- A hollow pivot: it carries one side of a tilting tool head on a fixed fork arm, while a drive shaft runs through it.
- Datum: the head's centre, measured outward.
- Fork: a 38 mm bore from 37 to 50 mm, with a 0.5 mm lead-in at 50 mm, opening into a 58.5 mm recess beyond. In the recess a bevel pinion's end stands 20.5 mm from the axis, and a crown wheel's web lies at 61.2 mm.
- Head: a ball bearing 25 × 37 × 7 at 24.5 to 31.5 mm, then a 28 mm lip seal up to 35.5 mm.
- Inside: a needle bearing 15 × 21 × 16 at 24.5 to 40.5 mm, and a ball bearing 12 × 32 × 10 at 47 to 57 mm, held by a bore circlip.
- Load: about 1 kN across the head's bearing; ±121° of tilt; oil inside.
- The sleeve must not turn or creep in the fork.
- 3,000 a year.

One bearing outside and two inside share one axis, so I make one sleeve and grind all its seats. Two joined pieces would add their errors to the mesh of the gears on the shaft.

The thinnest place is between the 25 mm journal and the 21 mm needle bearing: 2 mm of steel. The load is small, 1 kN about 9 mm from the fork, so 2 mm is enough. 42CrMo4 is turned and hardened to 50 HRC, which keeps the lip from wearing a groove in the 28 mm land.

The fork's seat is 38.03 mm, 0.03 mm tight, so it holds without a key. Beyond it a 40 mm collar stops the sleeve against the fork at 50 mm. The collar's edge there stays square: the fork's lead-in opens to 39 mm, so they meet on a ring 0.5 mm wide, 62 mm². A 0.5 mm chamfer like that on the other edges would leave a flat only up to 39 mm, and they would meet on a mere edge, which the press can crush. The pinion leaves no room for a wider collar. The sleeve is pressed in by its outer end face at 60.5 mm, before the inner ball bearing goes in, so no force passes through that bearing's balls.

The bores step from 32 down to 21 mm, and a groove at 57 mm takes the circlip.

CAD program (CadQuery, mm):

```python
"""Pivot sleeve."""

import cadquery as cq

LEAD_IN = 0.5
TIGHT = 0.03
SNUG = 0.01
BEARING = {"6000": (10, 26, 8), "6001": (12, 28, 8), "6002": (15, 32, 9), "6201": (12, 32, 10), "6300": (10, 35, 11), "6805": (25, 37, 7),
           "61814": (70, 90, 10), "71916": (80, 110, 16), "71917": (85, 120, 18), "tilt": (40, 65, 10), "flange": (30, 55, 10),
           "NK1816": (18, 26, 16), "NK1516": (15, 23, 16), "HK1516": (15, 21, 16), "HK1512": (15, 21, 12)}
SEAT = {size: outside - SNUG for size, (_, outside, _) in BEARING.items()}  # the bores that grip the outer rings
SEAT |= {size: BEARING[size][1] - 2 * TIGHT for size in ("71916", "71917")}  # for an aluminium housing that is warmed to take these, and grips them up to 60 C; not used here
SEAT |= {size: BEARING[size][1] - 0.024 for size in ("NK1816", "NK1516", "HK1516", "HK1512")}  # N6: the fit alone holds a needle bearing's ring
SEAL = {1: (60, 80, 8), 4: (100, 120, 12), 5: (48, 58, 4), 6: (50, 58, 4), "Pivot": (28, 37, 4), "Tube": (25, 32, 4), "Shaft": (15, 21, 3)}
CIRCLIP = {28: (29.4, 1.2, 1.3, 2.9), 32: (33.7, 1.2, 1.3, 3.2), 110: (112.3, 2.5, 2.65, 4)}  # DIN 472, the last a snap ring SB: groove, thickness, slot, width
NEAR_GAP = 37
PIVOT_SEAT = 38
PIVOT_COLLAR = 50
PIVOT_END = 24.5
PIVOT_TOP = 60.5
CROSS_BEARING = 47


def rod(d, start, end):
    return cq.Workplane("XY", origin=(0, 0, start)).circle(d / 2).extrude(end - start)


def pivot_sleeve_profile():
    """Corners (radius, z), with a lead-in on the square outside corners."""
    journal, _, width = BEARING["6805"]
    r_journal = (journal + SNUG) / 2
    r_seal = SEAL["Pivot"][0] / 2
    r_seat = (PIVOT_SEAT + TIGHT) / 2
    r_collar = (PIVOT_SEAT + 2) / 2
    r_needle = SEAT["HK1516"] / 2
    r_relief = 27 / 2
    r_cross = SEAT["6201"] / 2
    shoulder = PIVOT_END + width
    needle_end = CROSS_BEARING - 3
    c = LEAD_IN
    return [
        # outside, upwards
        (r_journal - c, PIVOT_END), (r_journal, PIVOT_END + c),
        (r_journal, shoulder),
        (r_seal - c, shoulder), (r_seal, shoulder + c),
        (r_seal, NEAR_GAP),
        (r_seat - c, NEAR_GAP), (r_seat, NEAR_GAP + c),
        (r_seat, PIVOT_COLLAR),
        (r_collar, PIVOT_COLLAR),  # the collar's edge on the fork: a chamfer would leave hardly any ring where they meet
        (r_collar, PIVOT_TOP - c), (r_collar - c, PIVOT_TOP),
        # bore, downwards
        (r_cross + c, PIVOT_TOP), (r_cross, PIVOT_TOP - c),
        (r_cross, CROSS_BEARING),
        (r_relief + c, CROSS_BEARING), (r_relief, CROSS_BEARING - c),
        (r_relief, needle_end),
        (r_needle + c, needle_end), (r_needle, needle_end - c),
        (r_needle, PIVOT_END + c), (r_needle + c, PIVOT_END),
    ]


CROSS_CLIP = CROSS_BEARING + BEARING["6201"][2]
PIVOT_GROOVE = CIRCLIP[32][0], CROSS_CLIP - 0.05, CROSS_CLIP - 0.05 + CIRCLIP[32][2]

sleeve = (
    cq.Workplane("XZ")
    .polyline(pivot_sleeve_profile())
    .close()
    .revolve(360, (0, 0, 0), (0, 1, 0))
    .cut(rod(*PIVOT_GROOVE))
)

result = sleeve
```
